The carrying handle of a pool robot swings on two pivots, one on each side. Each stands on a flat 3 mm steel plate with an M6 nut behind it. Quantity: 4,000 a year.

Outward from the plate's face, on the nut's axis:

- The hood's plastic wall lies from about 3 to 6 mm and has a 28 mm hole, which the pivot must pass.

- A snap hook of 5 mm wire with a 16 mm eye must hang freely close to the plate.
- A steel washer, 13 mm bore and 2.5 mm thick, backs the handle arm.
- The arm lies from 14 to 38 mm and has a 12.2 mm bore.
- A rubber friction washer, 12.5 mm bore and 3 mm thick, goes outside the arm and should be squeezed by about 0.6 mm. A wide washer closes the stack.

A person who grips one end of the handle puts up to 490 N on one arm, square to the pivot. It is used in salt or chlorinated water.

I turn the pivot as a stepped sleeve in 316, with a 6.6 mm bore so that one M6 screw clamps it to the plate.

The load acts 26 mm from the plate and tries to tip the sleeve. A foot 26 mm across, 6 mm thick, gives a 13 mm lever, so the screw must hold 490 x 26/13 = 980 N. The load also pushes the foot sideways, and as the bore has play round the screw, only friction holds it. At a coefficient of 0.15 that takes 490/0.15 = 3,300 N, so this sets the tightening. A greased A4-70 screw at 6 N m gives about 5,000 N, enough for both.

Next comes a 15 mm neck, up to 11.5 mm. It leaves 5.5 mm for the 5 mm hook, and its shoulder stops the steel washer. Beyond it the sleeve is 12 mm for the arm's bore. At that step the moment is 490 x 14.5 = 7,100 N mm on 154 mm³, which is 46 MPa and far below yield.

The sleeve ends at 40.4 mm, 2.4 mm past the arm. The wide washer seats on steel there, so the rubber is always squeezed by 0.6 mm, however hard the screw is tightened.

The model, in CadQuery:

```python
"""Handle pivot."""

import cadquery as cq

CLEAR = {3: 3.4, 3.5: 4, 4: 4.5, 4.2: 4.8, 5: 5.5, 6: 6.6}  # clearance holes
WASHER = {5: (5.3, 10, 1), 12: (13, 24, 2.5)}  # ISO 7089
PLATE_X, PLATE_T = 327, 3
ARM_X = 344
ARM_T = 24
PIVOT_D, PIVOT_FOOT, PIVOT_NECK_D, FRICTION_GAP = 12, (26, 6), 15, 2.4
PLATE_FACE = PLATE_X + PLATE_T
PIVOT_END = ARM_X + ARM_T + FRICTION_GAP

foot_d, foot_end = PIVOT_FOOT
neck_end = ARM_X - WASHER[12][2] - PLATE_FACE
length = PIVOT_END - PLATE_FACE
edge = 0.3

pivot = (
    cq.Workplane("XY")
    .circle(foot_d / 2)
    .extrude(foot_end)
    .edges("%CIRCLE")
    .chamfer(edge)
    .faces(">Z")
    .workplane()
    .circle(PIVOT_NECK_D / 2)
    .extrude(neck_end - foot_end)
    .faces(">Z")
    .edges()
    .chamfer(edge)
    .faces(">Z")
    .workplane()
    .circle(PIVOT_D / 2)
    .extrude(length - neck_end)
    .faces(">Z")
    .edges()
    .chamfer(edge)
    .faces(">Z")
    .workplane()
    .hole(CLEAR[6])
)

result = pivot
```
